- A robot's forearm rolls through 544° between stops, more than a fixed stop allows. This loose part is pushed round by a finger on the forearm until it meets a buffer.
- Datum: the front face of the roll gear's output. The output is 62 mm across and stands 5 mm proud of its housing. The part turns on it.
- A disc of 66 mm diameter is clamped on that face. Its finger is 3.5 mm thick and reaches 42 mm radius. Its flanks are cut to meet a 12 mm wide dog squarely.
- Two buffers, 12 mm across, stand at 50.5 mm radius, 126° either side of the dog's middle position. They run from 7 mm behind the datum to 5 mm ahead.
- Torque at the stop: 50 N m.
- Free radius: 53 mm. Greased, closed space.
- 3,000 a year.

The part has two levels: a ring that lives behind the datum face, and a dog that rises past it to be caught by the finger. I mill both from 6061-T6 plate in two set-ups and anodise it, because it slides on steel.

The ring is 4.4 mm thick in a 5 mm space, so it turns freely. The 66 mm disc overlaps it and keeps it on. Its bore is 62.3 mm and its outside 72 mm.

The dog is 12 mm wide and 8 mm high, which takes it 3.3 mm past the datum, almost the finger's full thickness. It reaches 51.5 mm radius, just beyond the buffer's centre line, and 51.75 mm at its corners, which clear the housing by 1.25 mm.

At 50 N m the buffer pushes back with 50 / 0.0505 = 1.0 kN. Even with the whole 14.5 mm lever to the ring's rim, the dog sees only 14,400 / 192 = 75 MPa. Blends of 6 mm radius lead its foot into the ring.

CAD program (CadQuery, mm):

```python
"""Stop ring. z = 0 is its rear face, 4.7 mm behind the datum, and z points forward."""

import math
import cadquery as cq

RING_D, RING_T, RING_PLAY, DOG_W, DOG_R0, DOG_R1, DOG_H = 72, 4.4, 0.3, 12, 35, 51.5, 8
GEAR_OUT_D = 62
LEAD_IN = 0.5
RING_BORE = GEAR_OUT_D + RING_PLAY


def stop_ring_outline(blend=6):
    """The ring's rim and the dog, joined by blends and short tangent lines."""
    half, tip = DOG_W / 2, 1
    side = half + blend
    reach = RING_D / 2 + blend
    root = math.sqrt(reach ** 2 - side ** 2) + 0.1
    # angle of the tangent points, from -y
    angle = math.atan2(side, root) + math.acos(reach / math.hypot(side, root))
    s, c = math.sin(angle), math.cos(angle)
    rim_x, rim_y = RING_D / 2 * s, -RING_D / 2 * c
    blend_x, blend_y = side - blend * s, -root + blend * c
    return (
        cq.Workplane("XY")
        .moveTo(-rim_x, rim_y)
        .lineTo(-blend_x, blend_y)
        .tangentArcPoint((-half, -root), relative=False)
        .lineTo(-half, tip - DOG_R1)
        .tangentArcPoint((tip - half, -DOG_R1), relative=False)
        .lineTo(half - tip, -DOG_R1)
        .tangentArcPoint((half, tip - DOG_R1), relative=False)
        .lineTo(half, -root)
        .tangentArcPoint((blend_x, blend_y), relative=False)
        .lineTo(rim_x, rim_y)
        .threePointArc((0, RING_D / 2), (-rim_x, rim_y))
        .close()
    )


# everything above the ring's front face except the dog
around_dog = (
    cq.Workplane("XY", origin=(0, 0, RING_T))
    .polyline([
        (-RING_D, -RING_D),
        (-DOG_W / 2, -RING_D),
        (-DOG_W / 2, -DOG_R0),
        (DOG_W / 2, -DOG_R0),
        (DOG_W / 2, -RING_D),
        (RING_D, -RING_D),
        (RING_D, RING_D),
        (-RING_D, RING_D),
    ])
    .close()
    .extrude(DOG_H - RING_T + 1)
)

stop = (
    stop_ring_outline()
    .extrude(DOG_H)
    .cut(around_dog)
    .cut(cq.Workplane("XY", origin=(0, 0, -1)).circle(RING_BORE / 2).extrude(DOG_H + 2))
)

# lead-in at the front of the bore
stop = stop.edges(cq.selectors.NearestToPointSelector((0, 0, RING_T))).chamfer(LEAD_IN)

result = stop
```
